Between a rack drive's reducer and the machine sits a part that locates the reducer and lets its pinion be set against the rack. From the pinion's axis, with x away from the rack and y along it, four M12 threads lie at x = ±60 and y = ±115 mm, under milled pads 5 mm high. The reducer has a 142 mm square flange, a pilot 130 mm in diameter and 15 mm high, and four M10 threads on a 165 mm circle, all facing the pads. An M10 jack screw pushes toward the rack from a lug at x = 102. The setting range is 3 mm each way. At peak the teeth pull with 13 kN along the rack and push off it with 5 kN. Forty-eight a year.

The pinion's place depends on one fit, the reducer's pilot, so the plate has a 130 mm bore right through. At 19.05 mm thick it takes in the whole 15 mm pilot.

The reducer is screwed on from below. Only 5 mm is free under the plate, and an M10 head is 10 mm high. Four counterbores 11 mm deep hide the heads.

Setting the mesh needs movement in x only. The four M12 screws pass through slots 14 mm wide with end centres 6 mm apart, which gives 3 mm each way. The jack screw bears on the plate's edge and stands against the 5 kN that pushes the pinion off its rack.

The outline is 180 by 280 mm. It leaves 12 mm between the edge and the jack screw's lug. S355 plate is laser-cut, milled at the fits, and blackened, since paint would spoil the seat.

CAD program (CadQuery, mm):

```python
"""Travel mesh plate."""

from math import sqrt
import cadquery as cq

T19 = 19.05
CLEAR = {3: 3.2, 4: 4.5, 5: 5.5, 6: 6.6, 8: 9, 10: 11, 12: 13.5, 14: 15.5, 16: 17.5, 20: 22, 24: 26, 30: 35}  # screw: hole
SINK = {10: 18, 16: 26}  # screw: counterbore

TRAVEL = dict(pilot=130, circle=165, screw=10, plate_t=T19, plate_w=180, plate_l=280, bolt=12)
MESH_SLOT = 6


def mesh_plate(pilot, circle, screw, plate_t, plate_w, plate_l, bolt):
    """Centres the reducer by its pilot; slots along x let a jack screw set the mesh."""
    pitch = circle / sqrt(2)
    slot_w = bolt + 2
    return (
        cq.Workplane("XY")
        .box(plate_w, plate_l, plate_t, centered=(True, True, False))
        .edges("|Z")
        .fillet(12)
        .faces(">Z")
        .workplane(origin=(0, 0, 0))
        .hole(pilot)
        .faces("<Z")
        .workplane(origin=(0, 0, 0))
        .rect(pitch, pitch, forConstruction=True)
        .vertices()
        .cboreHole(CLEAR[screw], SINK[screw], screw + 1)
        .faces(">Z")
        .workplane(origin=(0, 0, 0))
        .rect(plate_w - 60, plate_l - 50, forConstruction=True)
        .vertices()
        .slot2D(MESH_SLOT + slot_w, slot_w)
        .cutThruAll()
    )


def make_travel_mesh_plate():
    """Adjustable seat of a size 142 reducer."""
    return mesh_plate(**TRAVEL)


result = make_travel_mesh_plate()
```
